Two of these stand at the ends of a test-tube rack. They are its feet, and they join its side rails.

Datum: rack's middle x = 0, standing surface z = 0, outer face y = 0, inward positive.
- Four rails, 10 wide and 15 high, butt against the inner side at x = ±98. Their screw holes, for 2.9 mm tapping screws with 5.5 mm heads, are at z = 37.5 and 77.5; the upper rails' tops are at z = 88. Screws are 13 mm long and need about 11 mm in the rail.
- The rails' ends are at y = 18.
- Tube plates, 185.4 mm wide, reach to y = 4 at z = 30 to 36 and at z = 81.8 to 84.8. Between them the tubes reach to y = 7.3.
- The tray guides the rack between ribs 206.6 mm apart, and by cones whose near sides are at y = 18.3.
- Load: half of a full rack, 9 N; lifted by hand.
- Water and acetone splashes.
- 800 a year.

The tube plates run into the frame's depth, so only a thin skin at the outer face could close it. At 2 mm it would clear the plates by 2 mm, but it would take about 23 g more polypropylene and hide the tubes, so I leave the frame open. It becomes a U: posts 10 mm wide with 186 mm between them, on a sill 20 mm high. The inner corners have a 10 mm radius that ends at z = 30, just under the lowest plate.

Outside it is 206 x 88 mm and 18 deep, which fits the tray's ribs with 0.3 mm a side. Solid, such posts would sink and warp, so I mould it in polypropylene with walls of about 2 mm and core it from two sides. From the inside, the sill and the posts' feet and heads are hollow. From the outside, each post has a recess 6.2 mm wide, from z = 31.5 to 81.5, which leaves a 2 mm wall against the rails.

Both screws of a post sit in that recess, with their heads out of the way, and 11 mm of each reaches the rail. The draft is 0.6°. The shape is symmetrical, so one mould serves both ends.

The part in FreeCAD (millimetres):

```python
"""Rack frame."""

import math
import FreeCAD as App
import Part
from FreeCAD import Vector

BACK = Vector(0, 1, 0)


def grid(xs, ys, zs):
    return [Vector(x, y, z) for x in xs for y in ys for z in zs]


def pair(middle, span):
    return middle - span / 2, middle + span / 2


def tan(degrees):
    return math.tan(math.radians(degrees))


RACK_W = 206
RACK_H = 88
RACK_WALL = 2
RACK_DRAFT = 0.6
POST_W, POST_DEPTH, SILL_H, SILL_R = 10, 18, 20, 10
RAIL_PORT_Z = 10.5
RAIL_Z = 27
RECESS_W, RECESS_Z = 6.2, (31.5, 81.5)
FRAME_HOLE = 3.2
FRAME_SPOTS = grid(pair(0, RACK_W - POST_W), [POST_DEPTH - RACK_WALL], (RAIL_Z + RAIL_PORT_Z, RACK_H - RAIL_PORT_Z))


def outline(corners, y, inset=0):
    """A wire at that y through square corners (x, z, radius), counterclockwise in x and z, drawn in by inset."""
    points = [Vector(x, y, z) for x, z, radius in corners]
    arcs = []
    for i, (x, z, radius) in enumerate(corners):
        p = points[i]
        u = (p - points[i - 1]).normalize()
        v = (points[(i + 1) % len(points)] - p).normalize()
        centre = p + (v - u) * radius
        # The inset tightens outer corners and widens inner ones
        r = radius + inset * u.cross(v).y
        arcs.append((centre - v * r, centre + (u - v) * (r / math.sqrt(2)), centre + u * r))
    edges = []
    for i, (start, middle, end) in enumerate(arcs):
        edges.append(Part.Arc(start, middle, end).toShape())
        edges.append(Part.LineSegment(end, arcs[(i + 1) % len(arcs)][0]).toShape())
    return Part.Wire(edges)


def frame(xs, ys, radius=0):
    """The corners of a rectangle."""
    return [(xs[0], ys[0], radius), (xs[1], ys[0], radius), (xs[1], ys[1], radius), (xs[0], ys[1], radius)]


def prism(y, corners, amount, taper):
    """A prism from that y, by amount along y; taper narrows it as it goes."""
    return Part.makeLoft([outline(corners, y), outline(corners, y + amount, abs(amount) * tan(taper))], True, True)


def holes(points, way, d, depth):
    return [Part.makeCylinder(d / 2, depth, p, way) for p in points]


def frame_outline():
    outside, inside = RACK_W / 2, RACK_W / 2 - POST_W
    half = [(outside, 0, 1), (outside, RACK_H, 1), (inside, RACK_H, 1), (inside, SILL_H, SILL_R)]
    return half + [(-x, z, r) for x, z, r in half[::-1]]


def frame_body():
    return prism(POST_DEPTH, frame_outline(), -POST_DEPTH, RACK_DRAFT)


def frame_pockets():
    """What is cored from behind: the sill with the posts' feet, and the posts' heads."""
    outside, inside, foot = RACK_W / 2 - RACK_WALL, RACK_W / 2 - POST_W + RACK_WALL, RECESS_Z[0] - RACK_WALL
    half = [(outside, RACK_WALL, 0.8), (outside, foot, 0.8), (inside, foot, 0.8), (inside, SILL_H - RACK_WALL, SILL_R)]
    pockets = [prism(POST_DEPTH, half + [(-x, z, r) for x, z, r in half[::-1]], RACK_WALL - POST_DEPTH, RACK_DRAFT)]
    for x in pair(0, RACK_W - POST_W):
        head = frame(pair(x, POST_W - 2 * RACK_WALL), (RECESS_Z[1] + RACK_WALL, RACK_H + 2), 0.8)
        pockets.append(prism(POST_DEPTH, head, RACK_WALL - POST_DEPTH, RACK_DRAFT))
    return pockets


part = frame_body()
for pocket in frame_pockets():
    part = part.cut(pocket)
for x in pair(0, RACK_W - POST_W):
    part = part.cut(prism(0, frame(pair(x, RECESS_W), RECESS_Z, 0.8), POST_DEPTH - RACK_WALL, RACK_DRAFT))
for hole in holes(FRAME_SPOTS, BACK, FRAME_HOLE, RACK_WALL):
    part = part.cut(hole)

result = part
Part.show(result)
```
